- Keeps dust out of the cable end of an unused gland in the store. Not a water seal, and thrown away when the cable is fitted.
- Datum: the outer end of the gland's rubber sleeve, z = 0, + outward.
- Sleeve: 28.4 mm bore, its edge bevelled by 0.8 mm. The part may reach 2.5 mm into it.
- Cap nut: its 29 mm mouth begins at z = 6.5. The nut goes on after this part and must not press on it.
- It must not fall out when shaken, yet a finger from behind must push it out through the nut's mouth, without tools.
- Easy to notice, so that nobody leaves it in.
- 100,000 a year.

Something that sticks in one hole, is too large for the next and still comes out by finger has to be soft. Closed-cell polyethylene foam does this and lets no dust through. Yellow makes it plain to see.

A circle of 29.5 mm is 1.1 mm over the sleeve's bore, so it grips, and 0.5 mm over the nut's mouth, so it cannot drop through by itself. A push squeezes it past.

The thickness of 8 mm follows from the space. Set 2.5 mm deep, the disc ends 1 mm short of the nut's mouth. If it creeps outward, it meets the mouth while still 1.5 mm inside the sleeve. A 6 mm disc could creep 3 mm and come loose.

With no other feature, it is cut from sheet on a steel-rule die, and the oversize takes up the scatter of the cut.

The model, in CadQuery:

```python
"""Dust disc. Here z = 0 is its inner face, which sits at z = -2.5 from the brief's datum; + is outward in both."""

import cadquery as cq

DISC_D = 29.5
DISC_T = 8

result = cq.Workplane("XY").circle(DISC_D / 2).extrude(DISC_T)
```
